The rudder servo sits inside a drone's fin, behind an opening that needs a removable cover on the inboard side. With y aft from the boom's nose and z up from its axis, the opening runs from y = 2,092 to 2,162 and z = 82 to 180, with 6 mm corners. A lip lies 1.1 mm below the fin's surface all round, with M3 threads at y = 2,099 and 2,155, z = 89 and 173.

The cover continues the fin's curve, which falls by about 2.4 mm from front to back at mid-height.

The servo's shaft is at y = 2,134. Its arm comes out through the cover and swings 25° each way, and a push rod runs aft from it, outside the fin. Arm, rod and screw heads occupy z = 108 to 119, and the eye reaches forward to y = 2,124. The cover must come off with the linkage connected. Air loads are about 5 N. Rain and sun; 60 a year.

I sinter the cover in PA12 and paint it. It curves from front to back but is straight in height, and only 60 are needed, so a mould wouldn't pay.

The lip sets the thickness: 1.1 mm brings the outside flush with the fin. The outline is 69 × 97 mm, which leaves a gap of 0.5 mm all round for paint and scatter.

The linkage decides the rest. A closed window would trap the rod, so the slot starts at y = 2,122 and runs out through the rear edge. The cover then lifts straight off inboard, past arm and rod. The slot spans z = 106 to 121, 2 mm clear below the arm and above the screw heads, and it starts 2 mm ahead of the eye's foremost point.

Cutting the rear edge leaves two free corners there. The upper one lies 52 mm from its screw, so it must be checked for flutter. The four holes are 3.6 mm, loose enough for M3 screws to find their threads in a sintered lip.

CAD program (CadQuery, mm):

```python
"""Starboard servo cover."""

import math
import cadquery as cq

LENGTH = 2300
HALF_WIDTH = 63
SKIN = 1.0
GLUE = 0.1
LINING = SKIN + GLUE  # from the fin's surface down to the lip: the cover's thickness
SEAM_GAP = 0.5
FIN_KNEE = 10
FIN_TOP = 377
SKID_DEPTH = 85
FIN_ROOT = (1992, LENGTH, 37)
FIN_HEAD = (2065, 2252, 24)
SKID_RAKE, SKID_HEEL, TRAILING_EDGE = 190, 30, 2.4
POST_Y = 2168
COVER_Y, COVER_Z, COVER_CORNER, COVER_SCREW_IN = (2092, 2162), (82, 180), 6, 7
ARM_SLOT_Y, ARM_SLOT_Z = 2122, (106, 121)  # open aft, so the cover lifts off over the linkage
BOSS_DEPTH = 6
M3_LOOSE = 3.6


def fin_size(z):
    """Leading edge, trailing edge and thickness of the fin at height z; below the knee it closes into the skid."""
    if z >= FIN_KNEE:
        share = (z - FIN_KNEE) / (FIN_TOP - FIN_KNEE)
        return tuple(a + (b - a) * share for a, b in zip(FIN_ROOT, FIN_HEAD))
    full = math.sqrt(1 - ((FIN_KNEE - z) / (FIN_KNEE + SKID_DEPTH)) ** 2)
    return FIN_ROOT[0] + SKID_RAKE * (1 - full), FIN_ROOT[1] - SKID_HEEL * (1 - full), FIN_ROOT[2] * full


def foil_x(y, lead, trail, thick, inset=0.0):
    def half(at):
        u = (at - lead) / (trail - lead)
        return 5 * thick * (0.2969 * math.sqrt(u) - 0.126 * u - 0.3516 * u ** 2 + 0.2843 * u ** 3 - 0.1036 * u ** 4) + u * TRAILING_EDGE / 2
    return half(y) - inset * math.hypot(1, (half(y + 0.01) - half(y - 0.01)) / 0.02)


def fin_x(y, z, inset=0.0):
    return foil_x(y, *fin_size(z), inset)


def foil(z, inset=0.0, count=12):
    lead, trail, thick = fin_size(z)
    radius = 1.1 * thick ** 2 / (trail - lead)
    nose, tail = lead + inset * max(1, inset / radius), trail - 12 * inset
    ys = [nose + (tail - nose) * (1 - math.cos(math.pi / 2 * k / count)) for k in range(1, count + 1)]
    side = [(fin_x(y, z, inset), y) for y in ys]
    points = [cq.Vector(x, y, z) for x, y in [*side[::-1], (0, nose), *((-x, y) for x, y in side)]]
    return cq.Wire.assembleEdges([
        cq.Edge.makeSpline(points, parameters=list(range(len(points)))),
        cq.Edge.makeLine(points[-1], points[0]),
    ])


def fin_body(low, high, inset=0.0):
    return cq.Workplane(obj=cq.Solid.makeLoft([foil(z, inset) for z in (low, high)], True))


def side_window(y, z, corner, grow=0.0):
    return (
        cq.Workplane("YZ")
        .center(sum(y) / 2, sum(z) / 2)
        .rect(y[1] - y[0] + 2 * grow, z[1] - z[0] + 2 * grow)
        .extrude(HALF_WIDTH)
        .edges("|X")
        .fillet(corner + grow)
    )


def cover_outline(grow=0.0):
    return side_window(COVER_Y, COVER_Z, COVER_CORNER, grow)


def cover_seats():
    corners = [(y, z) for y in (COVER_Y[0] + COVER_SCREW_IN, COVER_Y[1] - COVER_SCREW_IN) for z in (COVER_Z[0] + COVER_SCREW_IN, COVER_Z[1] - COVER_SCREW_IN)]
    return [
        cq.Plane(
            origin=(fin_x(y, z), y, z),
            normal=(1, fin_x(y - 0.5, z) - fin_x(y + 0.5, z), fin_x(y, z - 0.5) - fin_x(y, z + 0.5)),
        )
        for y, z in corners
    ]


def make_starboard_servo_cover():
    part = (
        fin_body(*COVER_Z)
        .cut(fin_body(COVER_Z[0] - 1, COVER_Z[1] + 1, LINING))
        .intersect(cover_outline(-SEAM_GAP))
        .cut(side_window((ARM_SLOT_Y, POST_Y), ARM_SLOT_Z, 2.5))
    )
    for seat in cover_seats():
        part = part.cut(cq.Workplane(seat).circle(M3_LOOSE / 2).extrude(BOSS_DEPTH / 2, both=True))
    return part


result = make_starboard_servo_cover()
```
